- Mounting plate for the switchgear in a cart's control drawer, wired on the bench and lowered in through an opening of 379 x 371 mm.
- Datum: the plate's centre; x across, y toward the back.
- It stands on four 10 mm standoffs with M4 threads, at x ±175, y ±120 mm. They are pressed in flush with the underside of the drawer's 2.28 mm floor, so they stand 7.7 mm out of it.
- M4 screws from above hold:
  - motor controller: (-165, -55) and (-25, -55)
  - contactor: (30, -89) and (30, -21)
  - resistor: (72, -79) and (72, -31)
  - radio receiver: (125, -105) and (125, -5)
  - a device rail: (±172, 65)
- The devices weigh about 2.6 kg together. The cart shakes on rail joints, so all the M4 screws have a locking patch.
- 40 a year.

Every device has to come off from above, since the underside can't be reached once the plate is in. That calls for fixed threads. I press ten self-clinching M4 nuts into 5.4 mm holes from below. Their 2 mm bodies sit easily in the 7.7 mm between the plate and the drawer's floor.

The plate is 370 x 260 mm. That leaves 10 mm of metal from each standoff's centre to the edges, and about 4.7 mm a side when it goes through the opening. Corners are rounded to 5 mm so that they don't cut wires.

At 1.9 mm the sheet holds the clinch nuts well and carries 2.6 kg on four posts. Galvanised sheet is laser cut and used as it is, with no painting. The four standoff holes are 4.8 mm, which lets the M4 screws find their threads.

The part in build123d (millimetres):

```python
"""Gear plate."""

from build123d import *

THICK_SHEET = 1.9
CLINCH = {4: (5.4, 7.9), 5: (6.4, 8.7)}  # a self-clinching nut's hole and body
GEAR_W = 370
GEAR_L = 260
GEAR_Y = -1345
GEAR_POSTS = [(sx * (GEAR_W / 2 - 10), GEAR_Y + sy * (GEAR_L / 2 - 10)) for sx in (-1, 1) for sy in (-1, 1)]
RAIL_Y = -1280
RAIL_SCREW_X = 172
CONTROLLER_AT, CONTACTOR_AT, RESISTOR_AT, RECEIVER_AT = (-95, -1400), (30, -1400), (72, -1400), (125, -1400)
CONTROLLER_EARS, CONTACTOR_EARS, RESISTOR_EARS, RECEIVER_EARS = [(-70, 0), (70, 0)], [(0, -34), (0, 34)], [(0, -24), (0, 24)], [(0, -50), (0, 50)]
GEAR_SCREWS = [(at[0] + x, at[1] + y) for at, ears in ((CONTROLLER_AT, CONTROLLER_EARS), (CONTACTOR_AT, CONTACTOR_EARS), (RESISTOR_AT, RESISTOR_EARS), (RECEIVER_AT, RECEIVER_EARS)) for x, y in ears]
RAIL_SCREWS = [(s * RAIL_SCREW_X, RAIL_Y) for s in (-1, 1)]

with BuildPart() as part:
    with BuildSketch():
        RectangleRounded(GEAR_W, GEAR_L, 5)
        with Locations((0, -GEAR_Y)):
            with Locations(*GEAR_POSTS):
                Circle(2.4, mode=Mode.SUBTRACT)
            with Locations(*GEAR_SCREWS, *RAIL_SCREWS):
                Circle(CLINCH[4][0] / 2, mode=Mode.SUBTRACT)
    extrude(amount=THICK_SHEET)

result = part.part
```
